Three identical pins hold the two steel plates of a corkscrew's handle together, 1.3 mm apart, which makes 300,000 pins a year. Each plate is 2 mm thick with 2.5 mm holes. One pin also carries a flat spring by an eye with a 3.6 mm hole, and takes 55 to 75 N from it at rest. Another is the stop for the swinging worm, whose flank must meet a surface 1.75 mm from the pin's axis. The joint must stay tight under the twist of screwing into a cork, and must not rust. A plastic cover slides over the plates and leaves 0.38 mm beyond each outer face.

One pin has to do three jobs: set the gap, clamp the plates, and serve as pivot or stop. A collar does the first and last. It is 1.3 mm long, which sets the gap, and 3.5 mm across, which suits both the spring's eye and the worm's stop.

The ends pass through the plates and are peened, so they swell to fill the 2.5 mm holes and leave no play. Each flat head is 3.3 mm across and only 0.3 mm high, to pass inside the cover.

Stainless 304 wire is soft enough to upset and peen cold, and resists wine. Cold heading forms the collar in the middle of the wire with almost no waste. A screw and a loose sleeve would need more room and more handling.

The part in FreeCAD (millimetres):

```python
"""Spacer pin. As set, with a flat head on each plate."""

import FreeCAD as App
import Part
from FreeCAD import Vector

TENON_HOLE = 2.5
GAP = 1.3
PLATE_T = 2
COLLAR_D, PIN_HEAD_D, PIN_HEAD_H = 3.5, 3.3, 0.3
PLATE_OUT = GAP / 2 + PLATE_T

collar = Part.makeCylinder(COLLAR_D / 2, GAP, Vector(0, 0, -GAP / 2))
tenon = Part.makeCylinder(TENON_HOLE / 2, 2 * PLATE_OUT, Vector(0, 0, -PLATE_OUT))
top_head = Part.makeCylinder(PIN_HEAD_D / 2, PIN_HEAD_H, Vector(0, 0, PLATE_OUT))
bottom_head = Part.makeCylinder(PIN_HEAD_D / 2, PIN_HEAD_H, Vector(0, 0, -PLATE_OUT - PIN_HEAD_H))

result = collar.multiFuse([tenon, top_head, bottom_head]).removeSplitter()
Part.show(result)
```
